The carriage lifts a robot's tool shaft inside a closed tower. Datum: the shaft's axis at the carriage's underside, x toward the ball screw.

- Shaft: two 7006 bearings, Ø55, 26 mm together, lower face at 32 mm; a retainer with four M5 on Ø67 clamps them from above.
- Ball screw at x 118: nut body Ø47, flange from below, four M6 on 30 × 52 mm. The screw centres the nut.
- Two Ø16 guide rods from below at x 87, y ±60, with M8 threads in their ends.
- Two rail blocks, faces at x 130, centred at y ±63 and 30 mm height, each with four M5 on 32 × 50 mm. They are 44 mm wide. Leave 2 mm for a shim.
- Two M6 polyurethane buffers on top at x 112, y ±68.

The tower is 176 mm wide inside, its back at x 159. Lifting force is 930 N, 2000 N in a collision. 300 a year.

Five neighbours have to be square to each other, so I mill the carriage from one block of 6061-T6. The face for the rail blocks is cut in the same set-up as the bearing seat, which keeps the shaft parallel to the rails.

Seen from above it is a round nose for the bearings and a bar 170 mm wide for the blocks, joined by a neck. That leaves 3 mm to each tower wall. The blocks' screws spread over 50 mm of height, so the plate is 60 mm thick. Their holes run right through the bar, so the screws go in from the nose's side.

A boss of 36 mm radius surrounds the nut and passes between the blocks with 5 mm to spare. The nut's hole is Ø48, with play, because the screw centres it. The rods sit 19 mm deep in fitted seats and are pulled up by screws from above. A blind pocket in the neck saves weight.

CAD program (CadQuery, mm):

```python
"""Carriage."""

import math
import cadquery as cq

OUTER_L = 650
LEAD_IN = 0.5
PITCH = {3: 0.5, 4: 0.7, 5: 0.8, 6: 1, 8: 1.25, 10: 1.5, 12: 1.75}
CLEAR = {3: 3.4, 4: 4.5, 5: 5.5, 6: 6.6, 8: 9, 10: 11}
COUNTERBORE = {4: 8, 5: 10, 6: 11, 8: 14, 10: 18}
TIP_X = -OUTER_L
ROD_D, ROD_X, ROD_Y = 16, 87, 60  # from the shaft
LEAD_X = 118  # ball screw, from the shaft
TOWER_END = -476
BACK_T = 15
TOP_BUFFER = (25, 25, 6)
BUFFER_STUD = 12
BUFFER_AT = (112, 68)
RAIL_Y = 63
RAIL_SINK = 1
RUNNER_H = 30
RUNNER_PITCH = (32, 50)
SHIM = (42, 64, 2)  # between carriage and block; ground to the gap of each robot, 1.6 to 2.4
LEAD_NUT = (47, 62)
LEAD_PCD = 60
SHAFT_BEARING = (30, 55, 13, 39)
RETAINER_PCD = 67
RETAINER_BORE = 47
CARRIAGE_T, CARRIAGE_FLOOR, CARRIAGE_ROD_SEAT = 60, 32, 19
CARRIAGE_NOSE_R, CARRIAGE_NECK, CARRIAGE_BAR, CARRIAGE_BOSS_R = 40, 60, (53, 170), 36


def corners(x, y, at=(0, 0)):
    return [(at[0] + i * x, at[1] + j * y) for i in (-1, 1) for j in (-1, 1)]


def pair(x, y):
    return [(x, -y), (x, y)]


def turned(points):
    """A cutter revolved from a closed half section."""
    return cq.Workplane("XZ").polyline(points).close().revolve(360, (0, 0, 0), (0, 1, 0)).val()


def seat(d, depth):
    """A flat-floored H7 seat, with a lead-in."""
    r = d / 2
    return turned([(0, 0), (r + LEAD_IN, 0), (r, -LEAD_IN), (r, -depth), (0, -depth)])


def tap(size, depth):
    """A tapped hole, with the drill that goes ahead."""
    r, core = size / 2, round(size - PITCH[size] + 0.01, 1) / 2
    deep = -depth - 3 * PITCH[size]
    return turned([(0, 0), (r, 0), (r, -depth), (core, -depth), (core, deep), (0, deep - core * math.tan(math.radians(20)))])


RAIL_X = TOWER_END - BACK_T + RAIL_SINK - TIP_X
RODS = pair(ROD_X, ROD_Y)
SHIM_X = RAIL_X - RUNNER_H - SHIM[2]
CARRIAGE_X = (SHIM_X - CARRIAGE_BAR[0], SHIM_X)
RUNNER_BOLTS = [point for side in (-1, 1) for point in corners(RUNNER_PITCH[0] / 2, RUNNER_PITCH[1] / 2, (side * RAIL_Y, 0))]
LEAD_BOLTS = corners(LEAD_PCD / 2 * math.sin(math.radians(30)), LEAD_PCD / 2 * math.cos(math.radians(30)), (LEAD_X, 0))

CARRIAGE_SEAT = seat(SHAFT_BEARING[1], CARRIAGE_T - CARRIAGE_FLOOR)
CARRIAGE_NUT_TAP = tap(6, 14.5)
CARRIAGE_ROD_SEATS = seat(ROD_D, CARRIAGE_ROD_SEAT)
CARRIAGE_TAP = tap(5, 11)
CARRIAGE_BUFFER_TAP = tap(TOP_BUFFER[2], BUFFER_STUD + 1.5)

top = cq.Workplane("XY", origin=(0, 0, CARRIAGE_T))
bottom = cq.Workplane(cq.Plane((0, 0, 0), (1, 0, 0), (0, 0, -1)))
bar_face = cq.Workplane("YZ", origin=(CARRIAGE_X[0], 0, CARRIAGE_T / 2))


def carriage_blank():
    """A nose for the shaft's bearings, and a bar that bolts to both rails' blocks, with a boss round the ball nut."""
    nose = cq.Workplane("XY").circle(CARRIAGE_NOSE_R).extrude(CARRIAGE_T)
    neck = cq.Workplane("XY").box(CARRIAGE_X[0], CARRIAGE_NECK, CARRIAGE_T, centered=(False, True, False))
    bar = (
        cq.Workplane("XY", origin=(sum(CARRIAGE_X) / 2, 0, 0))
        .box(*CARRIAGE_BAR, CARRIAGE_T, centered=(True, True, False))
        .edges("|Z")
        .fillet(1)
    )
    boss = cq.Workplane("XY", origin=(LEAD_X, 0, 0)).circle(CARRIAGE_BOSS_R).extrude(CARRIAGE_T)
    return (
        nose.union(neck)
        .union(bar)
        .union(boss)
        .edges("|Z")
        .filter(lambda e: 1 < abs(e.Center().y) < CARRIAGE_BOSS_R)
        .fillet(10.5)
    )


carriage = carriage_blank()

# shaft bearings and their retainer
carriage = carriage.copyWorkplane(top).pushPoints([(0, 0)]).cutEach(lambda loc: CARRIAGE_SEAT.moved(loc), True)
carriage = carriage.copyWorkplane(top).pushPoints([(0, 0)]).hole(RETAINER_BORE)
carriage = (
    carriage.copyWorkplane(top)
    .polarArray(RETAINER_PCD / 2, 45, 360, 4)
    .cutEach(lambda loc: CARRIAGE_TAP.moved(loc), True)
)

# ball nut
carriage = carriage.copyWorkplane(top).pushPoints([(LEAD_X, 0)]).hole(LEAD_NUT[0] + 1)  # the screw centres its nut
carriage = carriage.copyWorkplane(bottom).pushPoints(LEAD_BOLTS).cutEach(lambda loc: CARRIAGE_NUT_TAP.moved(loc), True)

# rods
carriage = carriage.copyWorkplane(bottom).pushPoints(RODS).cutEach(lambda loc: CARRIAGE_ROD_SEATS.moved(loc), True)
carriage = carriage.copyWorkplane(top).pushPoints(RODS).cboreHole(CLEAR[8], COUNTERBORE[8], 19)

# pocket
carriage = carriage.copyWorkplane(top).pushPoints([(64, 0)]).hole(36, CARRIAGE_T - 12)

# runner bolts
carriage = carriage.copyWorkplane(bar_face).pushPoints(RUNNER_BOLTS).circle(6 / 2).cutBlind(CARRIAGE_BAR[0])

# buffers
carriage = (
    carriage.copyWorkplane(top)
    .pushPoints(pair(*BUFFER_AT))
    .cutEach(lambda loc: CARRIAGE_BUFFER_TAP.moved(loc), True)
)

result = carriage
```
